Low on the robot's rear, a thick trim strip lies on the skirt and forms the background of the foam bumper. It also ties the bumper's two round spacers to the skirt, so that both come off together. Ten a year.

- The skirt's outer face: 428 mm behind the robot's centre, radius 2,402 for 5 degrees each side, 5 mm straight, then corners of radius 95. Its lower edge is 35 mm above the floor.
- Spacers: 19.8 mm diameter, pointing straight back, at 110 mm either side, height 83. A cable passes at the middle, same height.
- The bumper's flat rail, 40 mm high, sits on the spacers' ends, 444 mm behind the centre. Nothing may hold it off them.

The spacers take the bumper's knocks to the chassis. The strip sees a 150 N pull when somebody tugs the bumper. Painted, wiped daily.

The strip is too thick to bend from sheet and too few are needed for a mould, so it is routed from ABS plate and drilled. Its plan is the same at every height, so one cutter path makes both long faces.

The back follows the skirt with 0.1 mm for the bond. The front is 15 mm out in the middle and thins to 12 mm at the ends, 306 mm along the wall, where it has turned well into the corners. It reaches from 35 to 118 mm high, so it frames the rail. The upper corners are rounded to 32 mm and the upper front edge to 6 mm.

Three 20 mm holes take the spacers and cable. Bonded over about 15 mm, one spacer alone holds the tug at 150 / (π × 20 × 15) = 0.16 MPa. There the curved face lies 3.6 mm short of the spacer's end. In the middle it stays 1 mm short of the rail. A strip 16 mm thick would come level with the rail, and 0.1 mm of paint or a skirt formed 0.5 mm proud would hold the rail off the spacers; at 15 mm, both together still leave 0.4 mm.

The model, in build123d:

```python
"""Rear end strip."""

import math
from build123d import *

BOND = 0.1
SKIRT_WALL = 4
SKIRT_HALF = 300
SKIRT_FOOT = 35
SKIRT_FLAT = 5
FRONT_END = (-1, 443, 1200, 6, 188, 77, 6)
REAR_END = (1, 426, 2400, 5, 93, 70, 8)
END_STRIP_TOP, END_STRIP_THICK, END_STRIP_CORNER, END_STRIP_HALF = 118, 15, 32, {FRONT_END: 280, REAR_END: 306}  # its middle stays 1 short of the bumper's rail
BUMPER_Z = 83
BUMPER_SCREW_X = 110
SPACER_D = 20
BUMPER_WAYS = (-BUMPER_SCREW_X, 0, BUMPER_SCREW_X)  # through a skirt end, for the bumper's two spacers and its lead
UP = (0, 0, 1)


def sin(degrees):
    return math.sin(math.radians(degrees))


def cos(degrees):
    return math.cos(math.radians(degrees))


def facing(at, way, x_dir=None):
    """A place at a point, with its z along way."""
    return Location(Plane(Vector(at), x_dir=x_dir, z_dir=Vector(way)))


def along_skirt(end, s, out=0):
    """The point s along a skirt end from its middle (toward +x), out from the middle of its wall, and the normal there."""
    way, reach, crown, crown_angle, corner, corner_angle, _ = end
    x, y, heading, left = 0, reach, 0, abs(s)
    for radius, size in ((crown, crown_angle), (0, SKIRT_FLAT), (corner, corner_angle), (0, 99)):
        run = min(left, math.radians(size) * radius if radius else size)
        new = heading + math.degrees(run / radius) if radius else heading
        x += radius * (sin(new) - sin(heading)) if radius else run * cos(heading)
        y += radius * (cos(new) - cos(heading)) if radius else -run * sin(heading)
        heading, left = new, left - run
    normal = Vector(math.copysign(sin(heading), s), way * cos(heading))
    return Vector(math.copysign(x, s), way * y) + normal * out, normal


def skirt_stations(end):
    """Where the arcs and flats of a skirt end meet, from one edge to the other."""
    _, _, crown, crown_angle, corner, corner_angle, last = end
    runs = (math.radians(crown_angle) * crown, SKIRT_FLAT, math.radians(corner_angle) * corner, last)
    half = [sum(runs[:k]) for k in range(1, 5)]
    return [-s for s in half[::-1]] + half


def skirt_line(end, out):
    s = skirt_stations(end)
    spans = [[along_skirt(end, v, out)[0] for v in (a, (a + b) / 2, b)] for a, b in zip(s, s[1:])]
    return [Edge.make_three_point_arc(*p) if k % 2 else Edge.make_line(p[0], p[2]) for k, p in enumerate(spans)]


def between(one, other):
    """The plan between two lines that run the same way."""
    return Face(Wire([*one, *other, Edge.make_line(one[0] @ 0, other[0] @ 0), Edge.make_line(one[-1] @ 1, other[-1] @ 1)]))


def pierce(way, d, *spots, depth=10):
    """Holes along way through the sheet at each spot of the open part."""
    with Locations(*[facing(spot, way) for spot in spots]):
        Cylinder(d / 2, depth, mode=Mode.SUBTRACT)


end = REAR_END
tip = 12

half = END_STRIP_HALF[end]
face = [along_skirt(end, half * k / 12, SKIRT_WALL / 2 + END_STRIP_THICK - (END_STRIP_THICK - tip) * (k / 12) ** 4)[0] for k in range(-12, 13)]
back = [along_skirt(end, s, -20)[0] for s in (half, -half)]
band = between(skirt_line(end, SKIRT_WALL / 2 + BOND), [Edge.make_line((-SKIRT_HALF, 0), (SKIRT_HALF, 0))])
with BuildPart() as strip:
    with BuildSketch(Plane.XY.offset(SKIRT_FOOT)):
        with BuildLine():
            Spline(*face)
            Polyline(face[-1], *back, face[0])
        make_face()
    extrude(amount=END_STRIP_TOP - SKIRT_FOOT, dir=UP)
    fillet(strip.edges().group_by(Axis.Z)[-1].sort_by(SortBy.LENGTH)[:2], END_STRIP_CORNER)
    fillet(strip.edges().filter_by(GeomType.BSPLINE).sort_by(Axis.Z)[-1], 6)
    extrude(band, 300, dir=UP, mode=Mode.SUBTRACT)
    pierce((0, 1, 0), SPACER_D, *[(x, end[0] * end[1], BUMPER_Z) for x in BUMPER_WAYS], depth=60)

result = strip.part
```
